Design the piece that holds the eyelid motor of a large animatronic head, so that a fitter can draw the motor out backward through a hatch while the lid stays where it is.

The motor sits behind an upright steel plate, 5 mm thick, which you may have drilled and tapped to suit. The lid's hub turns in a 14 mm hole in that plate. The motor's shaft, 8 mm with a 12 mm long flat, stands 15 mm out of its gearbox and drives the hub.

Datum is the shaft. The gearbox face is 58 x 40 mm and reaches 18 mm to one side of the shaft and 40 mm to the other. From there the motor runs on, 31.5 mm in diameter and 52 mm long, with its axis 16.5 mm behind the gearbox face. Round the shaft is a bush 13 mm across and 1 mm high. Four M4 threads, 6 mm deep, lie on 48 x 30 mm, centred on the face. Torque peaks at 3.6 N m. The air is damp. Thirty a year.

The gearbox's own screws go in from the front, where the plate and the lid are in the way. So the motor is screwed to a small mount on the bench, and the mount is screwed to the plate from behind.

It is a flat laser-cut piece of S355, 86 x 58 mm, zinc-plated. At 3 mm thick it leaves 12 mm of shaft in front, the full length of the flat.

A 14 mm hole clears the bush. Four 4.5 mm holes take the motor's screws. Their heads stand proud on the front and drop into holes in the plate, so they locate the mount and take the torque.

Two more 4.5 mm holes lie 56 mm from the shaft and 22 mm to either side. That is beyond the gearbox, and a 7 mm screw head there still clears the motor's can by 2.7 mm, so a key reaches both from behind. Only these two screws come out to free the motor.

The part in build123d (millimetres):

```python
"""Blink mount."""

from build123d import *

BLINK_BOX_L = 58  # gearbox length
BLINK_END = 18  # from the shaft to the gearbox's far end
BLINK_HX = 48  # fixing holes, along the gearbox
BLINK_HY = 30  # fixing holes, across
SIDES = (-1, 1)  # signs, for holes to either side of a middle, along x or y
LID_MOUNT_T, LID_MOUNT_SCREWS = 3, [(-56, j * 22) for j in SIDES]  # the motor comes out backward on its mount, through the skull hatch
LID_MOTOR_HOLE = 14
UP = (0, 0, 1)
LID_MOTOR_SCREWS = [(BLINK_END - BLINK_BOX_L / 2 + i * BLINK_HX / 2, j * BLINK_HY / 2) for i in SIDES for j in SIDES]


def plate(thick, outline, *holes, windows=()):
    """An outline of x, y and a corner's radius; each set of holes is a diameter and its places; windows are outlines too."""
    with BuildPart() as part:
        for corners, mode in ((outline, Mode.ADD), *((window, Mode.SUBTRACT) for window in windows)):
            with BuildSketch() as sketch:
                Polygon(*(c[:2] for c in corners), align=None)
                for x, y, radius in (c for c in corners if len(c) > 2):
                    fillet(sketch.vertices().sort_by_distance((x, y, 0))[0], radius)
            extrude(amount=thick, dir=UP, mode=mode)
        for d, *places in holes:
            with Locations(*places):
                Hole(d / 2)
    return part.part


def oblong(wide, high, radius=6, x=0, y=0):
    return [(x + i * wide / 2, y + j * high / 2, radius) for i, j in ((-1, -1), (1, -1), (1, 1), (-1, 1))]


result = plate(LID_MOUNT_T, oblong(86, 58, x=-21), (LID_MOTOR_HOLE, (0, 0)), (4.5, *LID_MOTOR_SCREWS, *LID_MOUNT_SCREWS))
```
